Five shafts in a street sweeper turn in pairs of sealed 6204 ball bearings: two arm pivots, two rollers and the front wheel. A bolt clamps each stack of inner rings end to end. This part sits on the shaft between the bearings and passes that clamping force along.

- Shaft: 20 mm diameter.
- The housing's shoulders hold the outer rings 44 mm apart; the inner rings must keep the same distance. In the front wheel a separate 8 mm spacer makes up a wider gap.
- Inner ring: 28.6 mm outside diameter. The seals and outer ring beside it mustn't be touched.
- Clamping force: up to 15 kN, from an M8 bolt.
- Damp may reach it, and it isn't serviced between bearing changes.

500 a year.

If the inner rings were pulled together without support, the balls would carry the bolt's force sideways. A plain sleeve of exactly 44 mm, the distance between the housing's shoulders, takes it past them.

The outside diameter is 26 mm. That bears on the 28.6 mm inner ring and stays 1.3 mm inside its edge all round, clear of the seal. The bore is 20.1 mm, so the sleeve slides over the shaft and finds its own seat.

Its ends carry the most. With 0.3 mm chamfers, the face runs from 20.7 to 25.4 mm, but the inner ring's bore has a rounded corner up to 1.5 mm wide, so the two may meet only from 23 mm outward. That leaves about 91 mm², on which 15 kN presses with 164 MPa; 303 stainless yields at 190 MPa or more, so it holds. The chamfers keep a burr from holding a ring off square.

It is turned from 303 stainless bar, which cuts freely and needs no plating that would alter the length. Both ends are faced parallel, since any error there tilts the bearings.

The model, in build123d:

```python
"""Distance tube. It takes the draw bolt's pull from one inner ring to the other, past the balls."""

from build123d import *

BALL_RACE = (20, 47, 14, 28.6)


def outline(corners):
    """A sketch through corners (u, v) or (u, v, radius); a list among them is a spline."""
    runs = [c if isinstance(c, list) else [c[:2]] for c in corners]
    with BuildSketch(mode=Mode.PRIVATE) as sketch:
        with BuildLine():
            for run, following in zip(runs, runs[1:] + runs[:1]):
                if len(run) > 1:
                    Spline(*run)
                Line(run[-1], following[0])
        make_face()
        for u, v, radius in (c for c in corners if isinstance(c, tuple) and len(c) == 3):
            fillet(sketch.vertices().sort_by_distance((u, v, 0))[0], radius)
    return sketch.sketch


def rect(u0, u1, v0, v1, radius=0):
    return [(u, v, radius) if radius else (u, v) for u, v in ((u0, v0), (u1, v0), (u1, v1), (u0, v1))]


def turned(corners, mode=Mode.ADD, at=(0, 0)):
    """Revolves an outline of (radius, z) about an upright axis."""
    revolve(Pos(*at) * (Plane.XZ * outline(corners)), Axis((*at, 0), (0, 0, 1)), mode=mode)


CARTRIDGE_Z = (-62, 10)
bore = 20.1
outside = 26
length = CARTRIDGE_Z[1] - CARTRIDGE_Z[0] - 2 * BALL_RACE[2]
edge = 0.3

with BuildPart() as part:
    turned(rect(bore / 2, outside / 2, 0, length))
    if edge:
        chamfer(part.edges().filter_by(GeomType.CIRCLE), edge)

result = part.part
```
